We need the metal piece that carries a fuse cutout's live hardware at each end of its insulator; 200,000 a year, outdoors for 30 years.

Datum: the floor of the insulator's cavity, on its axis, with z outward. The cavity is 30 mm across and filled with cement up to z = 36. From there a trough 32 mm wide opens to one side, +x. The insulator ends at z = 63.5 and is 39.5 mm in radius.

The hardware sits on a face at z = 59, square to the axis. It is held by a 3/8 inch carriage bolt at x = 57, head toward the insulator, with a square neck 9.8 mm wide and 5 mm long. Two pegs on the hardware, 5 mm across and 2.5 mm high, stand at (−9, −7) and (9, 7) from the bolt.

Keep at least 2 mm from the porcelain. The hardware bears on the face from about x = 41 outward. The worst load is a shock of about 1 kN toward −x, which the hardware takes at z = 126.

The piece has to turn a corner between cement and bolt, and carry the 1 kN shock through it. A forging in S355 does this without a weld, and galvanising protects it.

The shank is 17 mm round, which leaves 6.5 mm of cement beside it and 4 mm below its foot. The shock acts 90 mm beyond the cement: 90 Nm / 482 mm³ = 187 MPa. Two notches, 1.5 mm deep, key it against pull and twist.

An elbow leads into a tab 24 mm wide and 10 mm thick, with 4 mm to each side of the trough. The weakest place is beside the bolt hole, where 11.9 mm of width is left at the faces. The full 72 Nm would give about 356 MPa there, right at the 355 MPa yield, but the hardware bears behind the bolt, so less arrives.

The hole is 10.5 mm square and stops the bolt from turning. The two peg holes, 5.4 mm across and 3 mm deep, keep the hardware in line. The tab's edges slope both ways from the middle, so that it leaves the dies.

The model, in FreeCAD:

```python
"""End insert. Here z starts at the insulator's middle; the brief's datum, the cavity's floor, is at z = CAVITY_Z."""

import math

import FreeCAD as App
import Part
from FreeCAD import Vector

CAVITY_Z = 80
CEMENT_BED = 4
ROD_D, ROD_BEND, NOTCH_AT, NOTCH_R, NOTCH_DEPTH = 17, 16, 14, 20, 1.5
TAB_W, TAB_T, TAB_Z, TAB_START, TAB_END = 24, 10, 139, 28, 70
TAB_MID = TAB_Z - TAB_T / 2
BOLT_X = 57
BOLT_HOLE = 10.5
PEGS = [(-9, -7), (9, 7)]
PEG_H = 2.5
PEG_HOLE = 5.4


def outline(*corners):
    """A face in XY; a corner's third number is its fillet radius."""
    points = [Vector(c[0], c[1], 0) for c in corners]
    bends = []
    for i, corner in enumerate(corners):
        point = points[i]
        if len(corner) > 2:
            radius = corner[2]
            back = (points[i - 1] - point).normalize()
            ahead = (points[(i + 1) % len(points)] - point).normalize()
            half = back.getAngle(ahead) / 2
            start = point + back * (radius / math.tan(half))
            middle = point + (back + ahead).normalize() * (radius / math.sin(half) - radius)
            end = point + ahead * (radius / math.tan(half))
            bends.append((start, middle, end))
        else:
            bends.append((point,))
    edges = []
    for i, bend in enumerate(bends):
        edges.append(Part.LineSegment(bends[i - 1][-1], bend[0]).toShape())
        if len(bend) > 1:
            edges.append(Part.Arc(*bend).toShape())
    return Part.Face(Part.Wire(edges))


def keyed_shank(diameter, length):
    """A rod along z with two forged notches that key into the cement."""
    shank = Part.makeCylinder(diameter / 2, length)
    notch = Part.makeCylinder(NOTCH_R, 2 * diameter,
                              Vector(diameter / 2 + NOTCH_R - NOTCH_DEPTH, -diameter, NOTCH_AT),
                              Vector(0, 1, 0))
    return shank.cut([notch, notch.rotated(Vector(0, 0, 0), Vector(0, 0, 1), 180)])


def end_forging():
    foot, inner, elbow = CAVITY_Z + CEMENT_BED, TAB_Z - TAB_T, TAB_MID - ROD_BEND
    ridge, face = TAB_W / 2, TAB_W / 2 - 0.8
    side = [(ROD_BEND + 2, TAB_MID), (TAB_START, inner), (TAB_END, inner), (TAB_END, TAB_Z - 1),
            (TAB_END - 1.2, TAB_Z), (TAB_START, TAB_Z)]
    side_wire = Part.makePolygon([Vector(x, -TAB_W, z) for x, z in side + side[:1]])
    tab = Part.Face(side_wire).extrude(Vector(0, 2 * TAB_W, 0))
    section = outline((ridge, TAB_MID), (face, TAB_Z, 1), (-face, TAB_Z, 1),
                      (-ridge, TAB_MID), (-face, inner, 1), (face, inner, 1))
    # Turn the section from XY to YZ
    section = section.rotated(Vector(0, 0, 0), Vector(1, 1, 1), 120)
    tab = tab.common(section.extrude(Vector(TAB_END, 0, 0)))

    # Shank, elbow, and the rod's run-out into the tab
    shank = keyed_shank(ROD_D, elbow - foot).translated(Vector(0, 0, foot))
    circle = Part.Face(Part.Wire(Part.makeCircle(ROD_D / 2, Vector(0, 0, elbow))))
    bend = circle.revolve(Vector(ROD_BEND, 0, elbow), Vector(0, 1, 0), 90)
    profile = outline((ROD_BEND, 0), (43, 0), (43, 3), (35, ROD_D / 2, 12), (ROD_BEND, ROD_D / 2))
    profile = profile.translated(Vector(0, 0, TAB_MID))
    run_out = profile.revolve(Vector(0, 0, TAB_MID), Vector(1, 0, 0), 360)
    return tab.multiFuse([shank, bend, run_out]).removeSplitter()


bolt_hole = Part.makeBox(BOLT_HOLE, BOLT_HOLE, TAB_T,
                         Vector(BOLT_X - BOLT_HOLE / 2, -BOLT_HOLE / 2, TAB_Z - TAB_T))
peg_holes = [Part.makeCylinder(PEG_HOLE / 2, PEG_H + 0.5, Vector(BOLT_X + x, y, TAB_Z - PEG_H - 0.5))
             for x, y in PEGS]

result = end_forging().cut([bolt_hole] + peg_holes)
Part.show(result)
```
